The top cover of a delivery robot, holding its touchscreen. Datum: upright axis and floor, x rearward, y right; mm.
- Cabin's top edge: height 958 behind x 65, falling forward by 0.225 per mm to 905. It reaches 171 forward, 195 rearward, where it runs straight across, and about 204 to each side.
- Touchscreen: glass 118 × 204 in a frame 130 × 214, 22 deep; centred at x -22, height 966, sloping 14° down to the front. Four ears, 80 × 254 apart, hang 20 lower.
- Screen bezel: 139 × 225 outside, stuck on round the glass; it covers the gap there against spills.
- Rear bracket: screws at x 85 and 135, y ±70, height 950.
- Front hooks: screws at x -84 and -62, y ±160, height 915.5.
- Upward camera at x 114: window 56 across, 44 clear.
- Loudspeaker at x 103, y -130; microphone port at x 172, y 72.
- Card pad: 51 × 47, 1.5 thick, centred x -26, y -154.
- Height limit 1,100. Spills, warm electronics.
- 2,000 a year.

A shape that follows a sloping, rounded edge and carries many fittings is a job for injection moulding. PC-ABS stands the screen's warmth and knocks better than plain ABS. The wall is 3 mm.

An upright band 8 mm high follows the cabin's edge. From it a rounded brow in front and flat facets behind rise to a crown at 985 mm. The screen needs its own slope, so it gets a raised housing of 146 by 232 mm, with at least 0.25 mm round the glass.

Bosses grow down from the roof to each screw: four for the screen's ears, four for the rear bracket and four for the hooks. No screw shows from above.

The window and the card pad lie in shallow recesses. Thirty-six 3 mm holes let the sound out. Left open, they and the microphone port would also let a spill in, onto the loudspeaker and the electronics. So a waterproof acoustic membrane of 60 by 45 mm is stuck under the holes, and a 12 mm disc of it under the port. The sheet laps 6 mm beyond the holes all round, and is pressed into the bend at the crown's edge. Both go in before the rear bracket and the loudspeaker, which would be in the way. Openings and bosses all run vertically, so a plain two-part mould makes them.

The part in CadQuery (millimetres):

```python
"""Cap."""

import math
import cadquery as cq

WALL = 3  # moulded shells
DRAFT = 0.7  # usual draft, degrees
BASE_R = 250
CABIN = [(360, 235, 235, 235, 178), (410, 219, 226, 225, 178), (460, 201, 215, 214, 178), (555, 179, 200, 196, 178),
         (660, 170, 192, 187, 178), (790, 169, 196, 193, 184), (900, 170, 200, 200, 190), (970, 171, 202, 204.5, 193)]
CORNER, BACK_HALF = 164, 153  # the skin passes through -x = |y| = CORNER at every height: the door edges are straight
RIM_Z, KNEE_X, RIM_SLOPE = 958, 65, 0.225
CAP_BAND, CROWN_Z, CROWN_HALF, BROW_X = 8, 985, 112, -88
BROW_Z, CROWN_X0, CROWN_X1, CROWN_R = 936, 62, 146, 8
BROW = [(0.07, 919), (0.18, 927), (0.33, 934), (0.52, 938), (0.75, 938.5), (1, BROW_Z)]  # share of the way from rim to crown, height in front
HOUSING, HOUSING_R, HOUSING_EDGE, HOUSING_FLARE = (146, 232), 14, 4.5, 22  # the screen's housing: top, corners, edge radius, degrees
SCREEN_X, SCREEN_Z, SCREEN_TILT = -22, 966, 14  # the middle of the housing's top
SCREEN_L = 118
SCREEN_W = 204
GLASS_T = 1.5
SCREEN_DEPTH = 22
SCREEN_PITCH, SCREEN_EAR_DROP = (80, 254), 20
SKY_X, SKY_D, GRILLE_X, GRILLE_Y = 114, 56, 103, -130
PATCH = (-52, 0, -178, -130)
CAP_BRACKET_Z = 948
CAP_BOSSES = [(x, y) for x in (85, 135) for y in (-70, 70)]
CAP_HOOK_T = 3
CAP_HOOK_SCREWS = (26, 48)
POST_XS = (-110, 118)
POST_Y = 160
POST_TOP = 912
SHOULDER_L = 4
BOTH = (-1, 1)


def tan(angle):
    return math.tan(math.radians(angle))


def polar(r, angle, centre=(0, 0)):
    return centre[0] + r * math.cos(math.radians(angle)), centre[1] + r * math.sin(math.radians(angle))


def slab(x0, x1, y0, y1, r, height):
    """An upright block with rounded corners, from the brow's height."""
    return (
        cq.Workplane("XY", origin=((x0 + x1) / 2, (y0 + y1) / 2, BROW_Z))
        .rect(x1 - x0, y1 - y0)
        .extrude(height)
        .edges("|Z")
        .fillet(r)
    )


def rounds(places, d, length, draft=0):
    """Cylinders standing on each place; with a draft they widen."""
    if draft:
        solid = cq.Solid.makeCone(d / 2, d / 2 + length * tan(draft), length)
    else:
        solid = cq.Solid.makeCylinder(d / 2, length)
    return cq.Workplane("XY").pushPoints(places).eachpoint(lambda loc: solid.moved(loc), True, True)


def on(z, points):
    return [(x, y, z) for x, y in points]


PILOT = 2.8
BOSS_D = 7.5
CAP_HOOK_Z = POST_TOP + (SHOULDER_L - CAP_HOOK_T) / 2
CAP_HOOK_BOSSES = [(POST_XS[0] + x, s * POST_Y) for s in BOTH for x in CAP_HOOK_SCREWS]
SCREEN_SLOPE = tan(SCREEN_TILT)
SCREEN_FACE = cq.Plane(origin=(SCREEN_X, 0, SCREEN_Z), xDir=(1, 0, SCREEN_SLOPE), normal=(-SCREEN_SLOPE, 0, 1))
SCREEN_EARS = [(SCREEN_X + u, v, SCREEN_Z + u * SCREEN_SLOPE - SCREEN_EAR_DROP)
               for u in (-SCREEN_PITCH[0] / 2, SCREEN_PITCH[0] / 2) for v in (-SCREEN_PITCH[1] / 2, SCREEN_PITCH[1] / 2)]


def fullness(u, v):
    """The exponent of the superellipse that passes through (u, v)."""
    low, high = 1.5, 20
    for _ in range(40):
        n = (low + high) / 2
        low, high = (n, high) if u ** n + v ** n > 1 else (low, n)
    return n


def skin_point(row, angle, inset):
    z, front, rear, half, seam = row
    c, s = polar(1, angle)
    reach, n = (rear, fullness(seam / rear, BACK_HALF / half)) if c > 0 else (front, fullness(CORNER / front, CORNER / half))
    r = (abs(c / reach) ** n + abs(s / half) ** n) ** (-1 / n)
    normal = cq.Vector(math.copysign(abs(c / reach) ** (n - 1), c) / reach, math.copysign(abs(s / half) ** (n - 1), s) / half, 0) * r ** n
    return cq.Vector(r * c, r * s, z) - normal.normalized() * inset


def rim_height(x):
    return RIM_Z - max(KNEE_X - x, 0) * RIM_SLOPE


def rim_point(angle, inset, lift):
    """On the cabin's top edge."""
    point = skin_point(CABIN[-1], angle, inset)
    share = (rim_height(point.x) - CABIN[-2][0]) / (CABIN[-1][0] - CABIN[-2][0])
    point = skin_point([a + (b - a) * share for a, b in zip(*CABIN[-2:])], angle, inset)
    return cq.Vector(point.x, point.y, rim_height(point.x) + lift)


def closed_section(runs):
    """A wire from the runs of points on its right side, which are mirrored and joined straight across."""
    other = [[cq.Vector(p.x, -p.y, p.z) for p in run[::-1]] for run in runs[::-1]]
    runs = [*runs, [runs[-1][-1], other[0][0]], *other, [other[-1][-1], runs[0][0]]]
    return cq.Wire.assembleEdges([cq.Edge.makeSpline(run) if len(run) > 2 else cq.Edge.makeLine(*run) for run in runs])


def rim_runs(way, inset, lift):
    """The side and the corner of the cap's front (-1) or rear (1) half, on its rim."""
    side, corner = ((85, 100, 112, 122), (122, 127, 132, 137, 142, 148)) if way < 0 else ((66, 61, 56), (56, 51, 46, 41, 37))
    knee = cq.Vector(KNEE_X, rim_point(72, inset, 0).y, RIM_Z + lift)
    return [[knee, *(rim_point(angle, inset, lift) for angle in side)], [rim_point(angle, inset, lift) for angle in corner]]


def shoulder_section(way, rim, share, top, end_z):
    """A share of the way from those runs to the crown at top: a plane through the cap's knee that ends at the height end_z."""
    centre = ((BROW_X if way < 0 else CROWN_X1) - way * CROWN_R, CROWN_HALF - CROWN_R)
    side, corner = ([k / (len(run) - 1) for k in range(len(run))] for run in rim)
    crown = [[(CROWN_X0 + (centre[0] - CROWN_X0) * k, CROWN_HALF) for k in side], [polar(CROWN_R, 90 - way * 90 * k, centre) for k in corner]]
    runs = [[low + (cq.Vector(*high, top) - low) * share for low, high in zip(*pair)] for pair in zip(rim, crown)]
    knee, end = runs[0][0], runs[1][-1]
    return closed_section([[cq.Vector(p.x, p.y, knee.z + (end_z - knee.z) * (p.x - knee.x) / (end.x - knee.x)) for p in run] for run in runs])


def cap_body(inset, drop=0):
    """On the rim's band, a rounded brow in front and flat facets behind rise to the crown."""
    body = cq.Workplane("XY")
    top = CROWN_Z - inset - drop
    for way in BOTH:
        foot, rim = rim_runs(way, inset - 1.5, -bool(inset) - drop), rim_runs(way, inset - 1.2, CAP_BAND - inset * 0.7 - drop)
        band = [closed_section(foot), closed_section(rim)]
        if way < 0:
            brow = [shoulder_section(way, rim, share, top, z - inset * (0.7 + 0.3 * share) - drop) for share, z in BROW]
            body = body.union(cq.Solid.makeLoft(band, True)).union(cq.Solid.makeLoft([band[1], *brow]))
        else:
            body = body.union(cq.Solid.makeLoft([*band, shoulder_section(way, rim, 1, top, top)], True))
    return body


def screen_housing(inset):
    """It stands on the cap behind the brow; with an inset, the room in it."""

    def section(grow):
        return cq.Sketch().rect(HOUSING[0] + 2 * grow, HOUSING[1] + 2 * grow).vertices().fillet(HOUSING_R + grow)

    grow = -inset * tan(45 - HOUSING_FLARE / 2)
    top, foot = section(grow), section(grow + SCREEN_DEPTH * tan(HOUSING_FLARE))
    return (
        cq.Workplane(SCREEN_FACE)
        .workplane(offset=-inset)
        .placeSketch(top, foot.moved(cq.Location(cq.Vector(0, 0, -SCREEN_DEPTH))))
        .loft(ruled=True)
        .faces(cq.selectors.DirectionMinMaxSelector(SCREEN_FACE.zDir))
        .edges()
        .fillet(HOUSING_EDGE - inset)
    )


def screen_opening(grow):
    half = SCREEN_L / 2 / math.hypot(1, SCREEN_SLOPE)
    return slab(SCREEN_X - half - grow, SCREEN_X + half + 0.7 + grow, -SCREEN_W / 2 - grow, SCREEN_W / 2 + grow, 3 + grow, 80)


mid_wall = cap_body(WALL / 2)

cap = cap_body(0).union(screen_housing(0)).cut(cap_body(WALL)).cut(screen_housing(WALL))
cap = cap.cut(slab(*PATCH, 4, 60).cut(cap_body(0, GLASS_T)))
cap = cap.cut(screen_opening(0.3))

ears = (
    rounds(SCREEN_EARS, 6.5, SCREEN_EAR_DROP, DRAFT)
    .cut(rounds(SCREEN_EARS, 2.4, SCREEN_EAR_DROP, -0.55))
    .intersect(mid_wall)
)
cap = cap.union(ears)

cap = cap.cut(cq.Workplane("XY", origin=(SKY_X, 0, CROWN_Z)).circle((SKY_D + 0.4) / 2).extrude(-1))
cap = cap.cut(cq.Workplane("XY", origin=(SKY_X, 0, CROWN_Z)).circle((SKY_D - 12) / 2).extrude(-5))
cap = cap.cut(cq.Workplane("XY", origin=(GRILLE_X, GRILLE_Y, CROWN_Z)).rarray(9, 6, 6, 6).circle(1.5).extrude(-20))
# microphone port; waterproof acoustic membrane is stuck under it and the sound holes
cap = cap.cut(cq.Workplane("XY", origin=(172, 72, CROWN_Z)).circle(1.5).extrude(-25))

cap = cap.union(rounds(on(CAP_BRACKET_Z + 2, CAP_BOSSES), BOSS_D, CROWN_Z - CAP_BRACKET_Z - 4, DRAFT))
cap = cap.cut(rounds(on(CAP_BRACKET_Z + 2, CAP_BOSSES), PILOT, CROWN_Z - CAP_BRACKET_Z - 6))

above_brow = (
    cq.Workplane("XY", origin=(POST_XS[0], 0, BROW_Z - 5))
    .box(-POST_XS[0], 2 * BASE_R, CROWN_Z - BROW_Z + 5, centered=(False, True, False))
    .cut(mid_wall)
)
hook_bosses = (
    rounds(on(CAP_HOOK_Z + CAP_HOOK_T, CAP_HOOK_BOSSES), BOSS_D, 40, DRAFT)
    .cut(rounds(on(CAP_HOOK_Z + CAP_HOOK_T, CAP_HOOK_BOSSES), PILOT, 40))
    .cut(above_brow)
)
cap = cap.union(hook_bosses)

back = cap.val().BoundingBox().xmax
cap = cap.union(
    cq.Workplane("XY", origin=(back - 1, 0, RIM_Z + 0.3)).box(1, 10, 2.7, centered=(False, True, False))
)  # gate land

result = cap
```
